Three arm drives, at 0°, 120° and 240°, hang from a robot's top plate on this hub, each giving up to 18 N m. The datum is the vertical axis at shoulder height, with x outward and y along each shoulder: at z = 80 the plate offers a 28 mm bore, one 5 mm dowel at (25, 10) and, for each drive, an M8 screw at (38, 10); each gear unit lies along y at x = 44, its fixed ring 74 mm across between y = 9 and 18, with eight M3 screws on a 67 mm circle and two M2.5 on the same circle, its 52 mm output turning inside, a motor flange's 76.5 mm lip reaching in to y = 16, and a 57 mm arm root turning between y = 0 and −10. A switch bracket needs M3 threads on the arm's side at (x 41.1, z 39.1) and (39.9, 45.8), lines of 6.5, 6 and 3 mm run down the axis, and 200 hubs are made yearly.

The three gear seats must be true to each other and to the plate. One piece of 6061 gives that without joints, and at 200 a year it is milled from a block; a casting would need the same seats machined.

Three blades, 16 mm thick from y = 2 to 18, form a pinwheel, so each drive bolts to a flat face and its arm turns on the other side. The M8 threads lie at y = 10, in the middle of a blade. Above, the blades are cut to 102 mm across. Below, they widen to cheeks that reach x = 84.5 and 42 mm above and below the shoulder, just outside the 74 mm seats.

Each seat is 9 mm deep and leaves a 7 mm floor for the threads. At 18 N m each M3 carries 18 / 0.0335 / 8 = 67 N. The mouth is opened to 77 mm for the lip, and a 59 mm relief clears the arm's root. The lines pass a 16 mm bore with broken edges.

CAD program (FreeCAD, mm):

```python
"""Hub. z = 0 is the height of the shoulders."""

import math
import FreeCAD as App
import Part
from FreeCAD import Vector

PITCH = {2: 0.4, 2.5: 0.45, 3: 0.5, 4: 0.7, 5: 0.8, 6: 1, 8: 1.25}  # ISO metric coarse
TAP_DRILL = {2: 1.6, 2.5: 2.05, 3: 2.5, 4: 3.3, 5: 4.2, 6: 5, 8: 6.8}
RUN_OUT = 3  # pitches of tap drill under a blind thread
LEAD_IN, SEAT_LEAD_IN, CABLE_EDGE = 0.3, 0.5, 1
PILOT_PLAY = 0.03
DOWEL = 5
DOWEL_DEPTH = 9


def polar(radius, angle, centre=(0, 0)):
    return centre[0] + radius * math.cos(math.radians(angle)), centre[1] + radius * math.sin(math.radians(angle))


def ring(radius, count, start=0):
    return [polar(radius, start + 360 * k / count) for k in range(count)]


def turned(point, angle):
    return polar(point[1], angle + 90, polar(point[0], angle))


CHAINS = (0, 120, 240)  # each chain has its own x outward and y along its shoulder, toward its motor
SHOULDER_R = 44
SHOULDER_DROP = 80
ARM_UP = 30
BLADE_IN, BLADE_OUT = 2, 18
BLADE_ROOT = (BLADE_OUT + BLADE_IN / 2) / math.cos(math.radians(30))
CHEEK_REACH, CHEEK_H, CHEEK_CHAMFER, CHEEK_TOP_R, CHEEK_LOW_R = 84.5, 42, 23, 7, 12
COLUMN_D = 102
HUB_SPIGOT_D, HUB_SPIGOT_H, HUB_BORE = 28, 5, 16
HUB_SCREWS, HUB_DOWEL = [turned((38, 10), a) for a in CHAINS], (25, 10)
SEAT_FLOOR, OUTPUT_HOLE, ROOT_RELIEF = 9, 54, 59
REDUCER_D = 74
REDUCER_PCD = 67
REDUCER_SCREWS = ring(REDUCER_PCD / 2, 8, 22.5)
RING_SCREWS = ring(REDUCER_PCD / 2, 2)  # they hold the reducer while the arm is fitted
LIP_ROOM = (77, 2.5)
ARM_T = 10
BLOCK_SCREW, BLOCK_SUNK_SCREW = (17, 35.3), (19.3, 41.7)
DEPTH = {"hub": 15, "reducer": 8, "home": 6}


def drilled(d, depth, top=Vector(0, 0, 0)):
    """A hole that goes only inward from its top."""
    return Part.makeCylinder(d / 2, depth, top, Vector(0, 0, -1))


def blind_thread(d, depth, top):
    return [drilled(d, depth, top), drilled(TAP_DRILL[d], depth + RUN_OUT * PITCH[d], top)]


def lead_in(d, size, top, inward):
    return Part.makeCone(d / 2 + size, d / 2, size, top, inward)


def on(z, points):
    return [Vector(x, y, z) for x, y in points]


def facing(point, out, x_dir):
    return App.Placement(point, App.Rotation(x_dir, out.cross(x_dir), out, "ZXY"))


def near(shape, *points):
    return [min(shape.Edges, key=lambda e: (e.CenterOfMass - p).Length) for p in points]


def hub_plan():
    blade = [(BLADE_ROOT, BLADE_IN), (CHEEK_REACH, BLADE_IN), (CHEEK_REACH, BLADE_OUT)]
    points = on(-CHEEK_H, [turned(p, a) for a in CHAINS for p in blade])
    return Part.Face(Part.makePolygon(points + points[:1]))


def make_cheek():
    """A cheek along its shoulder, from the hub's centre line outward."""
    chin = [(CHEEK_REACH - CHEEK_CHAMFER, -CHEEK_H), (CHEEK_REACH, CHEEK_CHAMFER - CHEEK_H)]
    outline = [(0, -CHEEK_H), *chin, (CHEEK_REACH, CHEEK_H), (0, CHEEK_H), (0, -CHEEK_H)]
    side = Part.Face(Part.makePolygon([Vector(x, BLADE_IN, z) for x, z in outline]))
    solid = side.extrude(Vector(0, BLADE_OUT - BLADE_IN, 0))
    middle = (BLADE_IN + BLADE_OUT) / 2
    solid = solid.makeFillet(CHEEK_LOW_R, near(solid, *[Vector(x, middle, z) for x, z in chin]))
    return solid.makeFillet(CHEEK_TOP_R, near(solid, Vector(CHEEK_REACH, middle, CHEEK_H)))


HOME_SCREWS = [turned(p, ARM_UP) for p in (BLOCK_SCREW, BLOCK_SUNK_SCREW)]

plan, cheek = hub_plan(), make_cheek()
hub = plan.extrude(Vector(0, 0, CHEEK_H + SHOULDER_DROP))
hub = hub.common(Part.makeCylinder(COLUMN_D / 2, 2 * SHOULDER_DROP, Vector(0, 0, -SHOULDER_DROP)))
for a in CHAINS:
    hub = hub.fuse(cheek.rotated(Vector(0, 0, 0), Vector(0, 0, 1), a))
hub_top = Vector(0, 0, SHOULDER_DROP + HUB_SPIGOT_H)
spigot = Part.makeCylinder((HUB_SPIGOT_D - PILOT_PLAY) / 2, HUB_SPIGOT_H, Vector(0, 0, SHOULDER_DROP))
spigot = spigot.makeChamfer(SEAT_LEAD_IN, near(spigot, hub_top))
hub = hub.fuse(spigot).removeSplitter()

outer = facing(Vector(SHOULDER_R, BLADE_OUT, 0), Vector(0, 1, 0), Vector(-1, 0, 0))
inner = facing(Vector(SHOULDER_R, BLADE_IN, 0), Vector(0, -1, 0), Vector(1, 0, 0))

seat = [
    drilled(REDUCER_D, BLADE_OUT - SEAT_FLOOR),
    drilled(*LIP_ROOM),
    Part.makeCone(REDUCER_D / 2, REDUCER_D / 2 + LEAD_IN, SEAT_LEAD_IN, Vector(0, 0, -LIP_ROOM[1] - SEAT_LEAD_IN)),  # lead-in
    drilled(OUTPUT_HOLE, BLADE_OUT - BLADE_IN),
]
for p in on(SEAT_FLOOR - BLADE_OUT, REDUCER_SCREWS):
    seat += blind_thread(3, DEPTH["reducer"], p)
for p in on(SEAT_FLOOR - BLADE_OUT, RING_SCREWS):
    seat += blind_thread(2.5, DEPTH["reducer"], p)

root = [Part.makeCylinder(ROOT_RELIEF / 2, 2 * ARM_T)]
for p in on(0, HOME_SCREWS):
    root += blind_thread(3, DEPTH["home"], p)

cuts = []
for a in CHAINS:
    chain = App.Placement(Vector(0, 0, 0), App.Rotation(Vector(0, 0, 1), a))
    cuts += [s.transformed((chain * outer).toMatrix()) for s in seat]
    cuts += [s.transformed((chain * inner).toMatrix()) for s in root]
for p in on(SHOULDER_DROP, HUB_SCREWS):
    cuts += blind_thread(8, DEPTH["hub"], p)
for p in on(SHOULDER_DROP, [HUB_DOWEL]):
    cuts.append(drilled(DOWEL, DOWEL_DEPTH, p))
cuts.append(Part.makeCylinder(HUB_BORE / 2, 4 * SHOULDER_DROP, Vector(0, 0, -2 * SHOULDER_DROP)))
cuts.append(lead_in(HUB_BORE, CABLE_EDGE, hub_top, Vector(0, 0, -1)))
cuts.append(lead_in(HUB_BORE, CABLE_EDGE, Vector(0, 0, -CHEEK_H), Vector(0, 0, 1)))
for c in cuts:
    hub = hub.cut(c)

result = hub.removeSplitter()
Part.show(result)
```
